Three vacuum interrupters, 78 mm across, stand in a row in each 12 kV breaker, and an insulating housing in dry gas must carry them between two earthed plates 480 mm apart, while a spring presses each down with 1.9 kN. From the front plate and the interrupters' line, they stand 120, 260 and 400 mm back on contacts 8 mm thick that leave to the left and turn down from 20 mm left of their bolts; three busbars are bolted 75 mm left, at 80, 220 and 360 mm back and 136 mm above the contacts' seats, all bolts being M10 in steel sleeves 18 mm across, 30 long. The plates have openings of 80.3 x 60.3 mm centred 80 mm above the seats, an earth bar 5 mm thick crosses the front plate from 6 below to 24 mm above them, a guide 81.6 mm square on each interrupter, with lugs from 121 to 127 mm above the seats, must not turn, and 720 are needed a year.

This part is a bridge as well as an insulator, so its depth goes into two long walls that run from plate to plate. It is epoxy, gelled under pressure, which fills thick sections without voids; cells and bolt holes lie along the mould's opening. Without draft, the resin would shrink fast onto cores 114 mm deep. So the cells, the rooms between them and the outer faces have 0.5°, narrowing downward: the walls stay 10 mm thick, and a cell 82 mm wide at the top is 80 mm at the foot, still 1 mm clear of the interrupter. Only the two ends are square, to bear on the plates; slides shape them with their tenons, and draw off endwise.

- **Walls, 10 x 114 mm.** The three springs bend the housing with about 413 N m: 413,000 / (2 x 10 x 114² / 6) = 9.5 N/mm².
- **Square cells, 82 mm at the top,** clear the interrupters by 1 to 2 mm and keep the guides from turning.
- **Base under each cell, 46 x 30 mm.** Beside the bolt hole, less its draft, it sees 1,900 x 80 / 4 / (27 x 30² / 6) = 9.4 N/mm². The walls end 4 mm above the contacts, which pass out beneath them.
- **Bolt holes of 18.5 mm** take the sleeves. Base and busbar brackets are 30 mm thick like these, so the bolts clamp metal and the resin can't creep.
- **Front notch** lets the earth bar through.

CAD program (CadQuery, mm):

```python
"""Pole housing."""

import cadquery as cq

PHASE_PITCH = 140
BLADE_Y = [360 + k * PHASE_PITCH for k in range(3)]
POLE_OFFSET, BUS_OFFSET = 30, 40
POLE_Y = [y + POLE_OFFSET for y in BLADE_Y]
BUS_Y = [y - BUS_OFFSET for y in POLE_Y]
CHEEK_Y = (270, 750)
CHEEK_T = 4
BEAM_Y = sum(CHEEK_Y) / 2
BEAM = (36, 30)
CONTACT_T = 8
BAR_T = 10
FEEDER_ROTOR_Z = 839
POLE_U, FOOT_RISE = 240, 121
POLE_Z = FEEDER_ROTOR_Z + FOOT_RISE + CONTACT_T
STEM_Z = 148
LINK_Z = POLE_Z + STEM_Z - BAR_T
CELL, CELL_WALL, CELL_Z, CELL_SPIGOT, CELL_SPIGOT_Z = 82, 10, (972, 1086), (80, 60), 1040  # the pole housing
BUS_U = 165
BUS_Z = LINK_Z - BAR_T
SLEEVE_HOLE = 18.5
DRAFT = 0.5  # degrees; cores and outer faces narrow downward


def level(z):
    return cq.Workplane("XY", origin=(0, 0, z))


def drafted(x, y, top, foot, radius):
    """A block with rounded corners that spans x and y at its top, and narrows downward by the draft."""
    section = cq.Sketch().rect(y[1] - y[0], x[1] - x[0]).vertices().fillet(radius)
    return (
        cq.Workplane("YX", origin=(sum(x) / 2, sum(y) / 2, top))  # faces down
        .placeSketch(section)
        .extrude(top - foot, taper=DRAFT)
    )


def tenons():
    """A tenon with a lead-in for each cheek."""
    half = CHEEK_Y[1] - BEAM_Y
    section = cq.Sketch().rect(*CELL_SPIGOT).vertices().fillet(4)
    tenon = cq.Workplane("XZ", origin=(0, -half, CELL_SPIGOT_Z)).placeSketch(section).extrude(CHEEK_T)
    lead_in = (
        cq.Workplane("XZ", origin=(0, -half - CHEEK_T, CELL_SPIGOT_Z))
        .placeSketch(section)
        .extrude(2, taper=30)
    )
    return tenon.union(lead_in).mirror("XZ", union=True)


def make_pole_housing():
    """Two deep walls span from cheek to cheek, with a cell for each interrupter between them and a bracket for each busbar.
    The contact springs put 10 MPa on them.
    x = 0 is the interrupters' line, y = 0 lies midway between the cheeks, which are the earthed plates, and the contacts' seats are at z = 960."""
    half, outer, (low, high), floor = CHEEK_Y[1] - BEAM_Y, CELL + 2 * CELL_WALL, CELL_Z, POLE_Z - CONTACT_T
    cells, bolts = [(0, y - BEAM_Y) for y in POLE_Y], [(BUS_U - POLE_U, y - BEAM_Y) for y in BUS_Y]

    # the sides lean by the draft; the ends stay square to the cheeks, and are shaped by slides
    body = (
        cq.Workplane("XZ", origin=(0, half, (low + high) / 2))
        .placeSketch(cq.Sketch().trapezoid(outer, high - low, 90 - DRAFT, angle=180))
        .extrude(2 * half)
        .edges("not #Z").fillet(4)
    )
    for _, y in cells:
        foot = (-BEAM[0] / 2, BEAM[0] / 2 + 10)
        body = body.union(drafted(foot, (y - outer / 2, y + outer / 2), low, floor - BEAM[1], 3))
    for x, y in bolts:
        body = body.union(drafted((x - 18, 0), (y - 18, y + 18), BUS_Z, BUS_Z - BEAM[1], 8))

    # the mould's upper half: the space over the walls, the cells, and the rooms before, between and behind them
    inside = (-CELL / 2, CELL / 2)
    ends = [CELL_WALL - half, *[y + side * outer / 2 for _, y in cells for side in (-1, 1)], half - CELL_WALL]
    cores = [drafted((-outer / 2, outer / 2), (-half, half), BUS_Z, high, 4)]
    cores += [drafted(inside, (y - CELL / 2, y + CELL / 2), high, floor, 4) for _, y in cells]
    cores += [drafted(inside, room, high, low, 4) for room in zip(ends[::2], ends[1::2])]
    for core in cores:
        body = body.cut(core)

    # way for the earth bus
    earth_way = cq.Workplane("XY", origin=(0, -half, low)).box(
        outer, CELL_WALL + 6, 16, centered=(True, False, False)
    )
    sleeves = (
        level(floor - BEAM[1])
        .pushPoints(cells + bolts)
        .circle(SLEEVE_HOLE / 2)
        .extrude(BUS_Z - floor + BEAM[1])
    )
    return body.union(tenons()).cut(earth_way).cut(sleeves)


result = make_pole_housing()
```
